At the driven end of a hydraulic pump, this cover closes the main bearing's room, holds the shaft seal and keeps the bearing's outer ring in its seat. It sits in a 158 mm recess of the swash support; from the recess floor, the 110 mm bearing bore runs inward with the ring 6 mm down, four M8 threads lie 44 mm to either side of the shaft and 44 mm above and below it, and the shaft's 48 mm land for a 48 x 70 x 7 mm seal reaches from 2 to 11.5 mm outward. Behind it is mineral oil at -20 to 95 °C and up to 4 bar, the shaft turns at 1,800 rpm, and the cover must come off for a new seal; 1,500 a year.

The load is small: 0.4 N/mm² over the whole 110 mm circle, the shaft's thrust included, is 3.8 kN, or 1 kN a screw. Aluminium is enough for that, and a gravity die forms hub, flange and ribs together. Only the fits and faces are then turned.

A 109.95 mm spigot centres the seal on the bearing's own bore. It is 6 mm long, so its end reaches the outer ring, and an O-ring in its groove seals the joint.

The seal goes in from the bearing side, against a shoulder 4.2 mm wide. Case pressure pushes it onto that shoulder; fitted from outside, it could be pushed out. A sharp mouth on the 70 mm bore could shave the seal's outside as it is pressed in, so that edge has a chamfer 1 mm long at 20° to the axis, which opens it to 70.73 mm. The seal starts 3 mm in, so 2 mm of full bore guide it first.

The flange is 8 mm thick. Eight ribs tie it to the hub, placed so that the screw heads stand between them.

The spigot and its O-ring fit closely, so two M6 threads take jacking screws that press on the recess floor and lift the cover off.

The part in CadQuery (millimetres):

```python
"""Seal cover. z runs outward along the shaft, with the recess floor at z = 298; names in _X are places along it."""

import cadquery as cq

RECESS_D = 158
RECESS_X = 298
COVER_SCREWS = [(y, z) for y in (-44, 44) for z in (-44, 44)]
BEARING_X = 265
BEARING_D = 110
BEARING_WIDTH = 27
SEAL_X = 301
SEAL_D = 70
SEAL_WIDTH = 7
CLIP_X = BEARING_X + BEARING_WIDTH
COVER_RING = (106, 2)
SQUEEZED, GROOVE_WIDTH = 0.78, 1.35
M6 = (6, 1)


def ring_groove(bore, z, ring):
    """The groove in a plug that seals in a bore."""
    half = GROOVE_WIDTH * ring[1] / 2
    return bore - 2 * SQUEEZED * ring[1], z - half, z + half


COVER_FACE_X, HUB_D, HUB_X, RIBS = 306, 92, 315, 8
COVER_SPIGOT_D = BEARING_D - 0.05
SEAL_LEAD_IN, SEAL_MOUTH_D = 1, SEAL_D + 0.73  # a chamfer at 20 degrees to the axis, so that the seal isn't shaved
GROOVE_D, GROOVE_START, GROOVE_END = ring_groove(BEARING_D, CLIP_X + 3.2, COVER_RING)
SEAL_COVER = [
    # outside, as diameters and heights
    (BEARING_D - 1, CLIP_X),
    (COVER_SPIGOT_D, CLIP_X + 0.5),
    (COVER_SPIGOT_D, GROOVE_START),
    (GROOVE_D, GROOVE_START),
    (GROOVE_D, GROOVE_END),
    (COVER_SPIGOT_D, GROOVE_END),
    (COVER_SPIGOT_D, RECESS_X),
    (RECESS_D - 1, RECESS_X),
    (RECESS_D - 1, COVER_FACE_X),
    (HUB_D + 3, COVER_FACE_X),
    (HUB_D, HUB_X),
    # inside, back down
    (62, HUB_X),
    (61.6, SEAL_X + SEAL_WIDTH),
    (SEAL_D, SEAL_X + SEAL_WIDTH),
    (SEAL_D, RECESS_X + SEAL_LEAD_IN),
    (SEAL_MOUTH_D, RECESS_X),
    (98, RECESS_X),
    (98, CLIP_X),
]


def cover_rib():
    """A drafted rib along x, its top sloping down to the rim."""
    start, end = HUB_D / 2 - 3, 76
    below_slope = (
        cq.Workplane("XZ")
        .polyline([(x, COVER_FACE_X - 0.3 * (x - 72)) for x in (40, 90)] + [(90, 300), (40, 300)])
        .close()
        .extrude(5, both=True)
    )
    return (
        cq.Workplane("XY", origin=(0, 0, COVER_FACE_X - 1))
        .moveTo((start + end) / 2, 0)
        .rect(end - start, 5)
        .extrude(HUB_X - COVER_FACE_X, taper=4)
        .intersect(below_slope)
    )


cover = (
    cq.Workplane("XZ")
    .polyline([(d / 2, z) for d, z in SEAL_COVER])
    .close()
    .revolve(360, (0, 0, 0), (0, 1, 0))
)

rib = cover_rib()
for i in range(RIBS):
    cover = cover.union(rib.rotate((0, 0, 0), (0, 0, 1), (i + 0.5) * 360 / RIBS))

screw_holes = cq.Workplane("XY", origin=(0, 0, RECESS_X)).pushPoints(COVER_SCREWS).circle(9 / 2).extrude(9)
jacking_holes = (
    cq.Workplane("XY", origin=(0, 0, RECESS_X))
    .pushPoints([(x, 0) for x in (-68, 68)])
    .circle(M6[0] / 2)
    .extrude(10)
)

result = cover.cut(screw_holes).cut(jacking_holes)
```
